One of two lengthwise beams carries the right half of a 7.4 t assembly vehicle, 36 kN spread between castors 380 and 4430 mm from the beam's rear end; cross members 140 mm high butt against its ends at 0 and 5030 mm, flush with its underside. Measured from that end, the vehicle's centre plane and the floor, its top lies at 210 mm and takes lift feet (M10 at 378 across; 840, 2225, 2620, 3450 and 3970 along, each ±40), suspension blocks (M10 at 368 and 408 across; 225 and 4730 along, each ±110) and walkway plates (M5 at 418 across; 1263, 2405 and 3547 along, each at 0 and ±520), while outriggers butt against its outer face at 440. Lift bases leave it room from 334 outward, 25 mm must stay free above the floor, cable bundles cross at 1085, 1690, 2615 and 3705 along, 90 high, in sleeves for 50 mm holes, and 30 are needed a year.

The beam has to be stiff in a height of about 185 mm and offer a flat top for many screws. A 180 × 100 × 10 box section in S355, sawn to 5030 mm, gives the flat top and the strength, and an upward bow makes up for the stiffness that it lacks. Spread load gives 36 × 4.05/8 = 18 kN m; with a section modulus of 226 cm³ that is 80 MPa, and roughly 15 % more at a cable hole. The same load makes it sag 5 × 36 000 × 4050³/(384 × 210 000 × 20.4 × 10⁶) = 7.3 mm, which would leave a straight beam 22.7 of the 30 mm under it, 2.3 mm too few. Before welding, the sawn beam is therefore pressed to an upward bow of 4 mm between the castors; then 26.7 mm stay free. The left beam's designer is asked for the same bow, so that the lift bases stand level.

The 100 mm width runs from 340 to 440, so it stays 6 mm clear of the lift bases and meets the outriggers. The 10 mm wall gives an M10 screw nearly seven turns, so no nuts are needed inside a closed box. The four 50 mm cable holes pass through both side walls 30 mm below mid-height, which leaves 35 mm of wall under them. Above the cross members each end of the box would stay open, 80 × 30 mm; a 3 mm plate of 90 × 35 mm stands on the cross member and is welded over it to keep dirt and wet out.

Welding the outriggers pulls the beam, so all holes are drilled and tapped in a jig afterwards. The two end plates are welded on last, when the chips are out of the box.

The part in OpenSCAD (millimetres), drawn straight, as it lies under a little over half its load:

```openscad
/*
Right main rail.

x = 0 is its mid-width, 390 from the vehicle's centre plane; y = 0 lies 2190 from its sawn rear end; z = 0 is its mid-height, 120 above the floor.
It is drawn straight; before welding it is pressed to an upward bow of 4 between the castors.
*/

$fn = 96;
eps = 0.1;

SIDES = [-1, 1];

HALF_L = 2900;
CLEARANCE = 30;
SKIRT_W = 60;
SKIRT_H = 140;
INNER_Y = HALF_L - SKIRT_W;
RAIL_IN = 340;
RAIL_W = 100;
RAIL_H = 180;
RAIL_WALL = 10;
RAIL_R = 12;
RAIL_X = RAIL_IN + RAIL_W / 2;
RAIL_MID = CLEARANCE + RAIL_H / 2;
RAIL_REAR = -2190;
END_PLATE_W = 90;  // laps 5 onto the walls, which leaves room for the seam
END_PLATE_H = 35;
END_PLATE_T = 3;
FEED_Z = 90;  // cable ways through rails and webs to each lift
FEED_D = 50;
FEED_Y = 165;
CROSS_FEED_Y = -500;  // the batteries' way across the well
RISER_Y = [-1500, 1930];  // rear, front
WALK_L = 1140;
WALK_Y = [for (k = [-1, 0, 1]) (RISER_Y[0] + RISER_Y[1]) / 2 + k * (WALK_L + 2)];
WALK_SCREW_X = 418;
WALK_SCREW_Y = [-520, 0, 520];
LIFT_Y = [1680, 260, -1270];  // L1, L2, L3
LIFT_HAND = [-1, 1, 1];  // L1 stands turned half round, so that its hand-wind end is over the walkway
BASE_FEET = [-1350, 35, 430, 1260, 1780];  // three under the long base, two under the short
FOOT_BOLT_X = 378;
FOOT_BOLT_Y = 40;
DRIVE_Y = [-1965, 2540];  // rear, front
BLOCK_BOLTS = grid(20, 110, 388);

TABLE_FEED_Y = [for (t = [0 : len(LIFT_Y) - 1]) LIFT_Y[t] + LIFT_HAND[t] * FEED_Y];
RAIL_FEEDS = concat(TABLE_FEED_Y, [CROSS_FEED_Y]);

// Four points, dx and dy to each side of x, y.
function grid(dx, dy, x = 0, y = 0) = [for (i = SIDES, j = SIDES) [x + i * dx, y + j * dy]];

module rounded_rectangle(w, h, r) {
    offset(r = r) square([w - 2 * r, h - 2 * r], center = true);
}

module box_section(w, h, wall, r) {
    difference() {
        rounded_rectangle(w, h, r);
        rounded_rectangle(w - 2 * wall, h - 2 * wall, r - wall);
    }
}

// A hole through the rail's top wall, at u from the vehicle's centre plane.
module top_hole(d, u, y) {
    translate([u - RAIL_X, y, RAIL_H / 2 - RAIL_WALL - eps])
        cylinder(d = d, h = RAIL_WALL + 2 * eps);
}

difference() {
    translate([0, INNER_Y, 0])
        rotate([90, 0, 0])
            linear_extrude(INNER_Y - RAIL_REAR)
                box_section(RAIL_W, RAIL_H, RAIL_WALL, RAIL_R);

    for (y = BASE_FEET, s = SIDES)
        top_hole(10, FOOT_BOLT_X, y + s * FOOT_BOLT_Y);

    for (y = DRIVE_Y, p = BLOCK_BOLTS)
        top_hole(10, p[0], y + p[1]);

    for (y = WALK_Y, v = WALK_SCREW_Y)
        top_hole(5, WALK_SCREW_X, y + v);

    for (y = RAIL_FEEDS)
        translate([0, y, FEED_Z - RAIL_MID])
            rotate([0, 90, 0])
                cylinder(d = FEED_D, h = RAIL_W + 2 * eps, center = true);
}

// The end plates stand on the cross members
for (y = [RAIL_REAR - END_PLATE_T / 2, INNER_Y + END_PLATE_T / 2])
    translate([0, y, CLEARANCE + SKIRT_H - RAIL_MID + END_PLATE_H / 2])
        cube([END_PLATE_W, END_PLATE_T, END_PLATE_H], center = true);
```
